Please close the top of the lamp's guide with a part that backs the lamp's spring. Zero is the upper face of the guide's flange.

The guide is a steel stub with a 50 mm flange. A spigot of 26.96 mm stands 1.5 high on it, round a 22 mm bore. Three M4 screws on a 40 mm circle go down through your part and the flange into the tray below.

The spring is 16 mm outside. It reaches from -7 up to +15 in work and presses with about 6 N. When a lamp is changed it is squeezed by 12 mm more, to about 14 N, and the 21.8 mm cup below it rises until its top is at +7. The cup must stay free to slide.

The cap's roof is at +27. It is dry and warm in there. 600 a year.

The forces are small, so the shape follows from alignment: the cup must pass from the guide's bore into the housing without catching. It is turned from 6061.

A 27 mm counterbore, 2 deep, drops over the stub's spigot and centres the housing. The bore above it is 22.4, slightly wider than the guide's 22, so the rising cup meets no step. It runs up to +13, which leaves 6 mm above the cup at full lift.

Above that a recess of 16.6, 2 deep, centres the spring, whose end bears on the roof at +15. The roof is 2 mm thick and has an 8 mm hole. The whole part ends at +17, 10 mm below the cap's roof.

The flange matches the stub's: 50 across and 3 thick, with three 4.5 holes, so the same screws hold both. The holes are drilled in a jig after turning.

The part in FreeCAD (millimetres):

```python
"""Spring housing."""

import math
import FreeCAD as App
import Part
from FreeCAD import Vector

FOOT_T = 6
FOOT_Z = 201
LAMP_L = 1554
WEB_Z = 1760
WEB_T = 7
STUB_FLANGE = (50, 3)
STUB_PCD = 40
STUB_BORE = 22
SPRING_D = 16
SPRING_L = 22
CLEAR = {3: 3.4, 4: 4.5, 5: 5.5, 6: 6.6, 8: 9}  # ISO 273 holes
LEAD = 0.5  # lead-in chamfer
SHELL_Z = FOOT_Z + FOOT_T
LAMP_TOP = SHELL_Z + LAMP_L
WEB_TOP = WEB_Z + WEB_T


def polar(r, angle, at=(0, 0)):
    return at[0] + r * math.cos(math.radians(angle)), at[1] + r * math.sin(math.radians(angle))


def circle_of(pcd, count, first=0, at=(0, 0)):
    return [polar(pcd / 2, first + k * 360 / count, at) for k in range(count)]


def turned(*points):
    """The body of revolution about z through (radius, z) corners."""
    corners = [Vector(r, 0, z) for r, z in points]
    face = Part.Face(Part.makePolygon(corners + corners[:1]))
    body = face.revolve(Vector(0, 0, 0), Vector(0, 0, 1), 360)
    return Part.makeSolid(body.Shells[0])


STUB_SCREWS = circle_of(STUB_PCD, 3, 60)
STUB_SPIGOT = (27, 1.5)
HOUSING_Z, SPRING_Z = WEB_TOP + STUB_FLANGE[1], LAMP_TOP + 2

(flange, thick), (spigot, rise), seat = STUB_FLANGE, STUB_SPIGOT, SPRING_Z + SPRING_L - HOUSING_Z
housing = turned(
    (spigot / 2, 0.3), (spigot / 2 + 0.3, 0),
    (flange / 2 - LEAD, 0), (flange / 2, LEAD),
    (flange / 2, thick - LEAD), (flange / 2 - LEAD, thick),
    (15, thick),
    (15, seat + 1), (14, seat + 2),
    (4, seat + 2), (4, seat),
    (SPRING_D / 2 + 0.3, seat), (SPRING_D / 2 + 0.3, seat - 2),
    (STUB_BORE / 2 + 0.2, seat - 2), (STUB_BORE / 2 + 0.2, rise + 0.5),
    (spigot / 2, rise + 0.5),
)
holes = [Part.makeCylinder(CLEAR[4] / 2, thick + 2, Vector(x, y, -1)) for x, y in STUB_SCREWS]

result = housing.cut(holes)
Part.show(result)
```
